A surveying instrument turns on two preloaded bearings in a steel sleeve, and this part holds their outer rings in from below. The lower outer ring is 37 mm across and stands 0.2 mm proud of the sleeve's end face, which is 50 mm across and has three M2 threads on a 43.4 mm circle. Inside it, a spindle collar of 28.5 mm and an inner ring of 28.8 mm stand still while this part turns, and it must not rub on them, and a lip seal of 33.6 mm outside diameter, 2 mm wide, has to be carried round the collar, where its lip is 0.15 mm tight on each side. When the instrument is lifted by its handle, 1.5 kg of base hangs from this part, with jolts of 3 g: 44 N. We need 2,500 a year.

The part has to press on the outer ring only and give the seal a seat, and a flat ring does both. It is laser-cut from 1.5 mm stainless 304 and tumbled, so there is no tool to pay for and no coating to flake near the bearings.

The 33.6 mm bore takes the seal, which is bonded in. It leaves (37 - 33.6) / 2 = 1.7 mm of land on the outer ring and clears the inner ring by 2.4 mm. The outside matches the sleeve at 50 mm.

Three 2.4 mm holes take M2 screws. Because the bearing stands 0.2 proud, the screws pull the ring against the bearing before it can touch the sleeve, so the outer rings are always nipped. The hanging load is 44 / 3 = 15 N a screw, or about 35 N once the ring levers on its outer edge. The holes keep 2.1 mm of metal to the outer edge.

The screws alone do not centre the ring. Its holes let it sit (2.4 - 2) / 2 = 0.2 mm off, and the seal's lip is only 0.15 mm tight, so on one side it could stand 0.05 mm off the collar and let water in. So a split clamping ring is closed round the 50 mm outsides of sleeve and retainer while the screws are tightened, and then taken off. With the two diameters within 0.1 mm of each other, that leaves the seal 0.05 mm off centre at most, and its lip at least 0.1 mm tight all round.

The part in CadQuery (millimetres):

```python
"""Bearing retainer."""

import math
import cadquery as cq

CLEAR = {1.6: 1.8, 2: 2.4, 2.5: 2.9, 3: 3.4, 4: 4.5, 5: 5.5, 6: 6.6}


def polar(radius, angle):
    return radius * math.cos(math.radians(angle)), radius * math.sin(math.radians(angle))


def around(radius, count, first=0):
    return [polar(radius, first + 360 * k / count) for k in range(count)]


RETAINER_SCREWS, RETAINER_T, RETAINER_BORE = around(21.7, 3, 30), 1.5, 33.6
HUB_D = 50  # as the sleeve: a split clamping ring round both centres the retainer while it is screwed on
bore = RETAINER_BORE
outside = HUB_D
screws = RETAINER_SCREWS

retainer = (
    cq.Workplane("XY")
    .circle(outside / 2)
    .circle(bore / 2)
    .pushPoints(screws)
    .circle(CLEAR[2] / 2)
    .extrude(RETAINER_T)
)

result = retainer
```
